This is the moving plate of an indoor axis, 120 a year. Points are x/y from the middle of its near edge. Eight guide blocks carry it at x=±115, y=70, 240, 410, 580; each is 100 wide with M10 threads on 82 × 62. The right-hand row locates it sideways. Tooling of 290 kg lies flat on top: M8 at ±195/20, ±82/65, ±82/230, 172/337, −195/507; 8 mm dowels ±82/314. The drive on top takes M8 at ±96/610±44 and −178/610±44, and 10 × 8 × 36 keys along x at −88/632 and 80/632. Its 86 mm pinion enters at −10.3/610 and works at −3.8/610. Below hang an oiler (M5 from above, 1/410), a stop arm (M8 178/390±39, ±65; 12 mm pin 178/390; 12.9 kN along y), M6 188/512±18, M5 192.5/176±18 and 597±18. Far edge: M6 x=−30, 0; M5 −68.

Steel suits the many threads, above all the stop arm's, and sags a third as much as aluminium of the same thickness. I make it 410 × 680 × 20 mm in S355, enough to hold the tooling pattern and the drive one behind the other.

The blank is laser cut from thicker plate and stress relieved before milling, so that the block seats stay flat. Milling leaves a shoulder 3.5 mm high under the plate, with its face at x = 65. Pushed against the four right-hand blocks, it sets the plate square to the rail.

The M10 heads sit in bores 11 mm deep, 1 mm below the top, so the tooling lies flat; 9 mm of steel stays under each head. The oiler's screw is sunk too.

The pinion needs 86 + 6.5 mm to enter and slide over, so its window is 96 mm, centred between the two positions. The drive's keys sit 4 mm deep. The threads in the underside are blind, which keeps the top closed there.

The model, in FreeCAD:

```python
"""Carriage plate."""

import math
import FreeCAD as App
import Part
from FreeCAD import Vector

PLATE_R = 2
GAUGE = 230
RAIL_XS = (-GAUGE / 2, GAUGE / 2)
BLOCK_W = 100
BLOCK_L = 80
BLOCK_HOLES = (82, 62)
MODULE = 3
TOOTH_PITCH = 10
RACK_SIZE = 29
RACK_BACK_X = 62
DOWEL_D = 8
PITCH_LINE_X = RACK_BACK_X - RACK_SIZE + MODULE
PINION_TEETH = 25
KEY_W = 10
KEY_H = 8
KEY_L = 36
FELT_TEETH = 22
AXLE_BORE_D, AXLE_BORE_DEPTH = 9.5, 8
OIL_X = 188
OIL_Y = 512
OIL_SCREW_YS = (-18, 18)
PINION_R = PINION_TEETH * TOOTH_PITCH / math.tau
DRIVE_X = PITCH_LINE_X - PINION_R
FELT_X = PITCH_LINE_X - FELT_TEETH * TOOTH_PITCH / math.tau
CARRIAGE_W, CARRIAGE_L, CARRIAGE_T, EDGE_BREAK = 410, 680, 20, 1
BLOCK_YS = [70 + 170 * k for k in range(4)]
BLOCK_SCREWS = [(x + i * BLOCK_HOLES[0] / 2, y + j * BLOCK_HOLES[1] / 2) for x in RAIL_XS for y in BLOCK_YS for i in (-1, 1) for j in (-1, 1)]
BLOCK_BORE_D, BLOCK_BORE_DEPTH = 17.5, 11
SHOULDER_W, SHOULDER_H = 12, 3.5  # under the plate; the four right-hand blocks lie against it
SHOULDER_X, SHOULDER_YS = RAIL_XS[1] - BLOCK_W / 2, (BLOCK_YS[0] - BLOCK_L / 2, BLOCK_YS[-1] + BLOCK_L / 2)
LOAD_HOLES = [(-195, 20), (195, 20), (-82, 65), (82, 65), (-82, 230), (82, 230), (172, 337), (-195, 507)]
LOAD_DOWELS = [(-82, 314), (82, 314)]
FELT_Y, DRIVE_Y = 410, 610
PINION_WINDOW_D, UNMESH = 96, 6.5  # the drive is lowered beside the rack and slid into mesh
WINDOW_X = DRIVE_X - UNMESH / 2
SCREW_ROWS = (-44, 44)
DRIVE_SCREWS = [(x, y) for x in (-96, 96) for y in SCREW_ROWS]
DRIVE_KEYS = [(-88, 22), (80, 22)]
BRACKET_SCREWS = [(-178, y) for y in SCREW_ROWS]
ADJUSTER_SCREW_XS = (-30, 0)
HOLDER_X = -68
STOP_X = 178
STRIKER_Y = 390
STRIKER_SCREW_YS = (-65, -39, 39, 65)
SHEAR_PIN_D = 12
SHEAR_PIN_DEPTH = 14.5
SENSOR_X = 176.5
FLAG_YS = (176, 597)
FLAG_SCREWS = [(16, -18), (16, 18)]
CLEARANCE = {3: 3.4, 5: 5.5, 6: 6.6, 8: 9, 10: 11}
TAP_DRILL = {3: 2.5, 5: 4.2, 6: 5, 8: 6.8, 12: 10.2}
BLIND_THREAD, TAP_ROOM = {5: 10, 6: 12, 8: 14}, 2.5
STRIKER_SCREWS = [(STOP_X, STRIKER_Y + y) for y in STRIKER_SCREW_YS]
OIL_SCREWS = [(OIL_X, OIL_Y + y) for y in OIL_SCREW_YS]
FLAG_FIXINGS = [(SENSOR_X + x, flag + y) for flag in FLAG_YS for x, y in FLAG_SCREWS]


def through_hole(x, y, d):
    """The room of a hole right through the plate."""
    return Part.makeCylinder(d / 2, CARRIAGE_T + 2, Vector(x, y, -1))


def counterbore(x, y, d, depth):
    """The room of a screw head or axle end, down from the top of the plate."""
    return Part.makeCylinder(d / 2, depth + 1, Vector(x, y, CARRIAGE_T - depth))


def key_slot(x, y):
    """The room of a round-ended key in the top of the plate."""
    r, half, z = KEY_W / 2, (KEY_L - KEY_W) / 2, CARRIAGE_T - KEY_H / 2
    a, b = Vector(x - half, y - r, z), Vector(x + half, y - r, z)
    c, d = Vector(x + half, y + r, z), Vector(x - half, y + r, z)
    wire = Part.Wire([
        Part.LineSegment(a, b).toShape(),
        Part.Arc(b, Vector(x + half + r, y, z), c).toShape(),
        Part.LineSegment(c, d).toShape(),
        Part.Arc(d, Vector(x - half - r, y, z), a).toShape(),
    ])
    return Part.Face(wire).extrude(Vector(0, 0, KEY_H / 2))


def tapped_hole(d):
    """The room of a blind tapped hole, down from z = 0."""
    core, depth = TAP_DRILL[d] / 2, BLIND_THREAD[d]
    down = Vector(0, 0, -1)
    thread = Part.makeCylinder(d / 2, depth, Vector(0, 0, 0), down)
    drill = Part.makeCylinder(core, TAP_ROOM, Vector(0, 0, -depth), down)
    tip = Part.makeCone(core, 0, core * math.tan(math.radians(20)), Vector(0, 0, -depth - TAP_ROOM), down)
    return thread.fuse(drill).fuse(tip).removeSplitter()


plate = Part.makeBox(CARRIAGE_W, CARRIAGE_L, CARRIAGE_T, Vector(-CARRIAGE_W / 2, 0, 0))
plate = plate.makeFillet(PLATE_R, [e for e in plate.Edges if e.BoundBox.ZLength > CARRIAGE_T / 2])
plate = plate.makeChamfer(EDGE_BREAK, [e for e in plate.Edges if e.BoundBox.ZLength < 0.01])
shoulder = Part.makeBox(SHOULDER_W, SHOULDER_YS[1] - SHOULDER_YS[0], SHOULDER_H,
                        Vector(SHOULDER_X - SHOULDER_W, SHOULDER_YS[0], -SHOULDER_H))
plate = plate.fuse(shoulder).removeSplitter()

cuts = [key_slot(x, DRIVE_Y + y) for x, y in DRIVE_KEYS]
for x, y in BLOCK_SCREWS:
    cuts.append(through_hole(x, y, CLEARANCE[10]))
    cuts.append(counterbore(x, y, BLOCK_BORE_D, BLOCK_BORE_DEPTH))
for x, y in LOAD_HOLES + [(x, DRIVE_Y + y) for x, y in DRIVE_SCREWS + BRACKET_SCREWS]:  # M8
    cuts.append(through_hole(x, y, 8))
for x, y in LOAD_DOWELS:  # H7
    cuts.append(through_hole(x, y, DOWEL_D))
cuts.append(through_hole(WINDOW_X, DRIVE_Y, PINION_WINDOW_D))
cuts.append(through_hole(FELT_X, FELT_Y, CLEARANCE[5]))
cuts.append(counterbore(FELT_X, FELT_Y, AXLE_BORE_D, AXLE_BORE_DEPTH))
cuts.append(Part.makeCylinder(SHEAR_PIN_D / 2, SHEAR_PIN_DEPTH, Vector(STOP_X, STRIKER_Y, 0)))  # H7

# Blind threads in the underside and the far edge
underside, far_edge = App.Rotation(Vector(1, 0, 0), 180), App.Rotation(Vector(1, 0, 0), -90)
for d, under_places, edge_xs in ((8, STRIKER_SCREWS, ()),
                                 (6, OIL_SCREWS, ADJUSTER_SCREW_XS),
                                 (5, FLAG_FIXINGS, (HOLDER_X,))):
    hole = tapped_hole(d)
    places = [App.Placement(Vector(x, y, 0), underside) for x, y in under_places]
    places += [App.Placement(Vector(x, CARRIAGE_L, CARRIAGE_T / 2), far_edge) for x in edge_xs]
    cuts += [hole.transformed(place.toMatrix()) for place in places]

result = plate.cut(cuts).removeSplitter()
Part.show(result)
```
